A quadcopter's camera hangs between two upright plates, with 1 mm of air on each side. Design the right-hand filler, as seen from the nose, for that gap. It should cushion the camera and hold its tilt by friction, yet let a hand change the angle.

In y (nose negative) and z from the floor's underside, an M2 pivot screw passes at (-72, 18.3). The plate is 1.5 mm thick, give or take 0.2 mm, and spans y -76.5 to -51.5, z 2 to 34. Its front edge leans back from (-76.5, 10) to (-71.5, 34). Its rear edge is hollowed through (-51.5, 7.2), (-57, 12.3), (-57, 22.2) and (-51.5, 26.5), radii 3 to 5. Two windows in it can stop the filler from turning. Their corners are:
- lower: (-72.6, 5), (-60.6, 5), (-61.4, 12), (-65.8, 14), radii 1.3 to 2.5
- upper: (-69.6, 26.4), (-64.2, 19.9), (-59.3, 24.5), (-58.6, 31), (-66, 31), radii 1.5 to 3

Nothing may stand out beyond the plate's outer face. In flight the camera turns with at most 10 N mm, shared by two such fillers. 2,000 a year.

Cushioning and friction together call for a rubbery material, so this is TPU, moulded in a two-plate tool.

A 0.8 mm shim covers the plate's inner face, 1 mm short of floor and roof. Round the pivot stands a ring, 6 mm outside and 4.4 mm inside, 1.15 mm high from the plate. In the 1 mm gap it is squeezed by 0.15 mm. It overhangs the plate's leaning front edge by 0.3 mm, so 12.6 of its 13.1 mm² are backed. At a modulus of 25 MPa that presses with at least 0.15 / 1.15 x 25 x 12.6 mm² = 41 N. The shim props all but the ring's top 0.35 mm, so the force is higher; with a rigid shim it would be 0.15 / 0.35 x 25 x 12.6 = 135 N. With a friction of 0.4 at 2.6 mm radius it holds 43 to 140 N mm, against the 5 N mm that is its share. A hand can still overcome it: even 280 N mm for the two fillers takes only 19 N at the lens's front, 15 mm from the pivot.

Two plugs fill the plate's windows, 0.05 mm oversize all round, so the shim stays on the plate and cannot turn. They are 1.2 mm high and have a 0.3 mm chamfer to start them. Plugs of the plate's nominal 1.5 mm would stand out by 0.2 mm on the thinnest sheet, 1.3 mm, which the brief forbids; 1.2 mm leaves 0.1 mm there for moulding. Both are cored 1.2 mm deep from the camera's side, leaving walls of about 0.8 mm that cool evenly.

The part in build123d (millimetres):

```python
"""Camera adapter right. A soft shim on the side plate's inner face, z = 0. Two plugs fill the plate's windows, and a ring round the pivot is the camera's friction spring."""

import math
from build123d import *

PLATE_T = 2
SIDE_T = 1.5
SHEET_TOL = 0.2  # laminate comes this much over or under its thickness
LONG_STANDOFF = 32
TOP_Z = PLATE_T + LONG_STANDOFF
BEVEL = 0.3
M2_CLEAR = 2.2
PIVOT = (-72, 18.3)
SHIM_GAP, SHIM_T = 1, 0.8
RING_D, RING_BORE, RING_SQUEEZE = 6, 4.4, 0.15  # a friction ring on each adapter presses on the camera with 40 N or more
WINDOW_GRIP = 0.05  # each side of an adapter's plug
PLUG_H = SIDE_T - SHEET_TOL - 0.1  # the plugs end inside the thinnest plate
SIDE_FRONT, SIDE_BACK = -76.5, -51.5
SIDE_HOLLOW = [(SIDE_BACK, 7.2, 5), (-57, 12.3, 5), (-57, 22.2, 5), (SIDE_BACK, 26.5, 3)]
SIDE_RAKE = 5
LOWER_WINDOW = [(-72.6, 5, 1.3), (-60.6, 5, 2), (-61.4, 12, 2.5), (-65.8, 14, 2.5)]
UPPER_WINDOW = [(-69.6, 26.4, 1.5), (-64.2, 19.9, 3), (-59.3, 24.5, 2.5), (-58.6, 31, 2), (-66, 31, 2)]


def rounded_edges(corners, closed=True):
    """Lines and tangent arcs through corners (x, y, radius)."""
    edges, turns = [], []
    for i, (x, y, r) in enumerate(corners):
        here = Vector(x, y)
        if not r:
            turns.append((here, here, here))
            continue
        back, ahead = ((Vector(*c[:2]) - here).normalized() for c in (corners[i - 1], corners[(i + 1) % len(corners)]))
        half = math.acos(back.dot(ahead)) / 2
        reach = r / math.tan(half)
        turns.append((here + back * reach, here + (back + ahead).normalized() * (r / math.sin(half) - r), here + ahead * reach))
    for i, (start, middle, end) in enumerate(turns):
        if (end - start).length > 1e-6:
            edges.append(Edge.make_three_point_arc(start, middle, end))
        following = turns[(i + 1) % len(turns)][0]
        if (closed or i < len(turns) - 1) and (following - end).length > 1e-6:
            edges.append(Edge.make_line(end, following))
    return edges


def profile(corners):
    """A face inside corners (x, y, radius)."""
    face = Face(Wire(rounded_edges(corners)))
    return face if face.normal_at().Z > 0 else -face


def side_outline(margin):
    """The side plate between the frame's plates, with the frame's y and z as x and y."""
    low, high = PLATE_T + margin, TOP_Z - margin
    return profile([(SIDE_FRONT, low, 0.5), (SIDE_BACK, low, 0.5), *SIDE_HOLLOW,
                    (SIDE_BACK, high, 0.5), (SIDE_FRONT + SIDE_RAKE, high, 1), (SIDE_FRONT, 10, 10)])


with BuildPart() as adapter:
    with BuildSketch():
        add(side_outline(margin=1))
    extrude(amount=-SHIM_T)
    with BuildSketch():
        add([profile(LOWER_WINDOW), profile(UPPER_WINDOW)])
        offset(amount=WINDOW_GRIP)
    extrude(amount=PLUG_H)
    chamfer(adapter.edges().group_by(Axis.Z)[-1], BEVEL)
    with BuildSketch(Plane.XY.offset(-SHIM_T)):
        add([profile(LOWER_WINDOW), profile(UPPER_WINDOW)])
        offset(amount=-SHIM_T)
    extrude(amount=PLUG_H, mode=Mode.SUBTRACT)  # plugs cored out to the shim's wall
    with BuildSketch():
        with Locations(PIVOT):
            Circle(RING_D / 2)
            Circle(RING_BORE / 2, mode=Mode.SUBTRACT)
    extrude(amount=-SHIM_GAP - RING_SQUEEZE)
    with Locations(PIVOT):
        Hole(M2_CLEAR / 2)

result = adapter.part
```
